- Ends a robot's rod and carries the plastic cup that rides on a ball.
- Datum: the ball's centre, z along the rod. The cup opens sideways, toward the other rod of the pair.
- Cup liner: 10 mm across, 4.2 mm deep, pressed in; its mouth lies in the plane of the ball's centre, and its floor has a 4 mm hole in the middle. It wears and must be replaceable.
- The ball's stud has a collar 9 mm across, 11 mm from the centre. The rod leans up to 52° either way.
- Carbon tube, 8 mm outside and 6 mm inside, starting at z = 50.
- A 2 mm pin, 20 mm long, crosses at z = 44, square to the cup's axis. Springs on it pull with 19 N toward the other rod.
- Rod force up to 115 N, reversing; keep it light.
- 1,440 a year.

With 1,440 a year and a round body, this is a turned part, in 7075 for low mass. The head is a 15 mm ball, milled flat through its centre and bored 10 x 4.2 mm for the liner, with 2.5 mm of wall at the rim. A worn liner is pushed out by a punch through a 6 mm hole behind. The liner's own hole is 4 mm, so a punch through a 3 mm hole would pass without touching it; 6 mm bares 1 mm of the liner's floor all round.

The flat runs on to z = 18. At 52° the stud's collar comes within 3.2 mm of the rod's axis, about 11 mm from the ball, and would hit a full 8 mm shank. The springs bend the half-round left there with 19 x 18 = 342 N mm on 12 mm³, or 28 MPa, and the rod force, 1.7 mm off the half-round's centroid, adds about 11.

A 5.9 mm spigot, 15 mm long, is glued into the tube: 115 N over 278 mm² is 0.4 MPa. The pin's hole is reamed to 1.98 mm, so the pin holds by its press.

The part in build123d (millimetres):

```python
"""Rod end."""

import math
from collections import namedtuple
from build123d import *

UP = (0, 0, 1)
RIGHT = (1, 0, 0)
LEFT = (-1, 0, 0)
BACK = (0, 1, 0)
STANDING = (Align.CENTER, Align.CENTER, Align.MIN)
LEAD_IN = 0.4  # chamfer on seats, pilots and shaft ends
PITCH = {2: 0.4, 3: 0.5, 4: 0.7, 5: 0.8, 6: 1, 8: 1.25, 10: 1.5, 12: 1.5, 16: 1.5, 25: 1}
TAP_DRILL = {2: 1.6, 3: 2.5, 4: 3.3, 5: 4.2, 6: 5, 8: 6.8, 10: 8.5, 12: 10.5, 16: 14.5}
REAM_STOCK, REAM_RUN_OUT, DOWEL_PRESS = 0.2, 0.6, 0.02
Holes = namedtuple("Holes", "kind d depth way spots through seat seat_d", defaults=(True, 0, 0))


def plain(d, depth, way, spots):
    return Holes("drill", d, depth, way, spots)


def reamed(d, depth, way, spots, through=False):
    return Holes("ream", d, depth, way, spots, through)


def pilot_hole(holes):
    """Diameter and depth of the drill that goes before the tap or reamer."""
    if holes.kind == "tap":
        return TAP_DRILL[holes.d], holes.depth + (0 if holes.through else 3 * PITCH[holes.d])
    if holes.kind == "ream":
        return round(holes.d - (REAM_STOCK if holes.d < 13 else 0.5), 1), holes.depth + (0 if holes.through else REAM_RUN_OUT)
    return holes.d, holes.depth


def drill(table):
    """Cuts a table of holes into the part that is being built."""
    for holes in table.values():
        with Locations(*[Plane(spot, z_dir=-Vector(holes.way)).location for spot in holes.spots]):
            for d, depth in {(holes.d, holes.depth), pilot_hole(holes), (holes.seat_d, holes.seat)}:
                if depth:
                    Cylinder(d / 2, depth, align=STANDING, mode=Mode.SUBTRACT)


def corners(points, closed=True):
    """Points (x, y), (x, y, radius) or (x, y, -chamfer) as (x, y, radius of the arc that ends there, + to the left)."""
    path = []
    for k, (x, y, *size) in enumerate(points):
        if not size or not size[0] or (not closed and k in (0, len(points) - 1)):
            path.append((x, y, 0))
            continue
        here = Vector(x, y)
        back, ahead = ((Vector(*points[n % len(points)][:2]) - here).normalized() for n in (k - 1, k + 1))
        reach = size[0] / math.tan(math.radians(back.get_angle(ahead)) / 2) if size[0] > 0 else -size[0]
        start, end = here + back * reach, here + ahead * reach
        path += [(start.X, start.Y, 0), (end.X, end.Y, math.copysign(max(size[0], 0), ahead.cross(back).Z))]
    return path


def outline(points, plane=Plane.XY):
    """A closed sketch through rounded or chamfered corners."""
    path = corners(points)
    with BuildSketch(plane) as sketch:
        with BuildLine():
            for (*start, _), (*end, radius) in zip(path, path[1:] + path[:1]):
                if radius:
                    RadiusArc(tuple(start), tuple(end), -radius)
                elif math.dist(start, end) > 1e-6:
                    Line(tuple(start), tuple(end))
        make_face()
    return sketch.sketch


def block(x0, x1, y0, y1, z0, z1, mode=Mode.ADD):
    with Locations(((x0 + x1) / 2, (y0 + y1) / 2, (z0 + z1) / 2)):
        Box(abs(x1 - x0), abs(y1 - y0), abs(z1 - z0), mode=mode)


def peg(d, length, start, way=UP, mode=Mode.ADD):
    with Locations(Plane(start, z_dir=way).location):
        Cylinder(d / 2, length, align=STANDING, mode=mode)


def turn(profile, mode=Mode.ADD):
    """Revolves a profile of (radius, z) about z."""
    revolve(outline(profile, Plane.XZ), Axis.Z, mode=mode)


LINER_D = 10
LINER_DEPTH = 4.2
ROD_D, ROD_BORE, ROD_END_D, ROD_END_L, ROD_END_FLAT, SPIGOT_L, GLUE_GAP = 8, 6, 15, 50, 18, 15, 0.1
PIN_D = 2
PIN_AT = 44
PUSH_OUT_D = 6  # wider than the 4 mm hole in the liner's floor, so that a punch meets the liner
ROD_END_HOLES = {"pin": reamed(PIN_D - DOWEL_PRESS, ROD_D, BACK, [(0, ROD_D / 2, PIN_AT)], True),
                 "push-out": plain(PUSH_OUT_D, ROD_END_D / 2 - LINER_DEPTH, LEFT, [(LINER_DEPTH, 0, 0)])}


def solid(profile):
    """Closes a shaft's profile along its axis."""
    return [(0, profile[0][1]), *profile, (0, profile[-1][1])]


ROD_END_SHANK = [(ROD_D / 2, ROD_END_L), ((ROD_BORE - GLUE_GAP) / 2, ROD_END_L), ((ROD_BORE - GLUE_GAP) / 2, ROD_END_L + SPIGOT_L, -0.5)]

with BuildPart() as end:
    Sphere(ROD_END_D / 2, rotation=(0, 0, 180))
    turn(solid([(ROD_D / 2, 0), *ROD_END_SHANK]))
    block(-ROD_END_D, 0, -ROD_END_D, ROD_END_D, -ROD_END_D, ROD_END_FLAT, Mode.SUBTRACT)  # clears the stud's collar
    peg(LINER_D, LINER_DEPTH, (0, 0, 0), RIGHT, Mode.SUBTRACT)
    chamfer(end.edges().filter_by(GeomType.CIRCLE).filter_by(lambda e: math.isclose(e.radius, LINER_D / 2)).sort_by(Axis.X)[0], LEAD_IN)
    drill(ROD_END_HOLES)

result = end.part
```
